- Shields a safety scanner on the rear corner of a driverless truck and carries the scanner's bracket.
- Datum: the vertical axis of the truck's rounded corner, whose outer radius is 107 mm; x points out along the diagonal, z up from the floor.
- Scanner: 80 × 80 mm with 12 mm corners, centred at x = 190, from z = 138 to 204. Its window lies below z = 130 and must see freely.
- Bracket: 104 mm over its outer faces, with M5 threads in both at x = 144 and 196, z = 194.
- A sheet roof will be welded on top.
- Room: inside the bumper's rim, an arc of 130 mm radius centred at x = 128, 7 mm to one side.
- Load: 0.8 kg of scanner, jolts, stray knocks.
- 400 a year.

The bumper meets obstacles first, so 2 mm S235 sheet is enough here. One laser-cut strip, folded four times by 45°, makes both sides and the nose with no seam.

Inside it measures 104 mm, so the bracket's faces lie flat against the walls and M5 screws pass through 5.5 mm holes. That leaves 12 mm beside the scanner, 13 mm in front and about 2 mm at its front corners.

The nose reaches x = 245. With square corners it would stand about 2 mm over the bumper's rim on one side; the two 30 mm bevels bring it back inside.

The strip runs from z = 136 to 207. Its lower edge covers the scanner's body and still ends 6 mm above the window. The rear ends stop at the truck's round corner, where they are welded.

The part in CadQuery (millimetres):

```python
"""Scanner guard."""

import math
import cadquery as cq

CLEAR = {3: 3.4, 4: 4.5, 5: 5.5, 6: 6.6, 8: 9, 10: 11, 12: 13.5, 16: 17.5}
SKIRT_R = 107
SCAN_REACH = 245
SCAN_W = 108
SCAN_Z = (136, 207)
SCAN_T = 2
SCAN_SCREWS = (144, 196)
SCAN_SCREW_Z = 194

half = SCAN_W / 2
start = math.sqrt(SKIRT_R**2 - (half - SCAN_T) ** 2)

guard = (
    cq.Workplane("XY", origin=(0, 0, SCAN_Z[0]))
    .polyline([
        (start, -half),
        (SCAN_REACH - 30, -half),
        (SCAN_REACH, 30 - half),
        (SCAN_REACH, half - 30),
        (SCAN_REACH - 30, half),
        (start, half),
    ])
    .close()
    .extrude(SCAN_Z[1] - SCAN_Z[0])
    .edges("|Z and (not <X)")
    .fillet(2 * SCAN_T)
    .faces("|Z or <X")
    .shell(-SCAN_T)
)

screws = (
    cq.Workplane("XZ")
    .pushPoints([(x, SCAN_SCREW_Z) for x in SCAN_SCREWS])
    .circle(CLEAR[5] / 2)
    .extrude(SCAN_W, both=True)
)

result = guard.cut(screws)
```
